- One of four members that brace a drone's pusher motor mount to the body's longerons. All four should be the same piece.
- Datum: the motor's axis, which runs fore and aft.
- Front end: on a flat foot square to the axis, 315 mm from it.
- Rear end: on the front face of a 6 mm flange, also square to the axis, 88 mm from it and 521 mm behind the foot.
- Foot and flange are weldable aluminium. The joints can't be adjusted afterwards.
- Load: up to 0.5 kN, pull or push, from 1.1 kN of thrust and a 10 kg motor and propeller at 2 g. Steady vibration from the propeller.
- 160 a year.

The load is along the member and changes sign, so a thin round tube suits it. I take 6061 tube, 16 × 1.5 mm, which welds to both neighbours.

From the two end points the length is √(521² + 227²) = 568 mm, and the tube leans 23.6° from the motor's axis. Foot and flange are parallel, so both ends are sawn at that same angle. The tube then meets each face all round and needs no notching, and one piece fits all four places. Welded all round at both ends, a plain tube is sealed, and the heated air inside blows through the last of the weld. A 3 mm hole through one wall, 50 mm from the front end and so clear of the weld, lets the air out. It leaves 64 mm² of wall, in which 0.5 kN makes 8 MPa.

Buckling sets the section. With I = 1,815 mm⁴ and pinned ends, the tube buckles at about 3.8 kN, against 0.5 kN. The margin also covers the metal softened beside the welds. Fatigue at those welds is the point to watch in testing.

The part in CadQuery (millimetres):

```python
"""Strut. One of the four that lead the pusher's thrust and weight to the longerons.

The origin is the middle of the front end, and Y runs aft along the tube, not along the motor's axis.
"""

import math

import cadquery as cq

Y = cq.Vector(0, 1, 0)
BULKHEAD_Y = 628
LONGERON_X = 235
LONGERON_Z = (610, 1030)
PUSHER_Z = 820
PUSHER_BASE_Y = 1160
THRUST_FLANGE_T = 6
STRUT_D = 16
STRUT_WALL = 1.5
STRUT_CIRCLE = 176
STRUT_FOOT = (76, 26, 5)
STRUT_VENT = (3, 50)  # diameter, distance from the front end

STRUT_FEET = [cq.Vector(k * LONGERON_X, BULKHEAD_Y + STRUT_FOOT[2], z) for k in (-1, 1) for z in LONGERON_Z]
STRUT_HEADS = [cq.Vector(0, PUSHER_BASE_Y - THRUST_FLANGE_T, PUSHER_Z) + cq.Vector(foot.x, 0, foot.z - PUSHER_Z).normalized() * (STRUT_CIRCLE / 2) for foot in STRUT_FEET]
STRUT_LENGTH, STRUT_MITRE = (STRUT_HEADS[0] - STRUT_FEET[0]).Length, (STRUT_HEADS[0] - STRUT_FEET[0]).getAngle(Y)  # the angle in radians

tube = (
    cq.Workplane("XZ")
    .workplane(offset=STRUT_D)
    .circle(STRUT_D / 2)
    .circle(STRUT_D / 2 - STRUT_WALL)
    .extrude(-STRUT_LENGTH - 2 * STRUT_D)
)

# side view of the tube between its two parallel mitres
slant = STRUT_D * math.tan(STRUT_MITRE)
mitred = (
    cq.Workplane("YZ")
    .polyline([
        (slant, -STRUT_D),
        (STRUT_LENGTH + slant, -STRUT_D),
        (STRUT_LENGTH - slant, STRUT_D),
        (-slant, STRUT_D),
    ])
    .close()
    .extrude(STRUT_D, both=True)
)

# through one wall, to let out the air heated in welding
vent = cq.Workplane("YZ").center(STRUT_VENT[1], 0).circle(STRUT_VENT[0] / 2).extrude(STRUT_D)

result = tube.intersect(mitred).cut(vent)
```
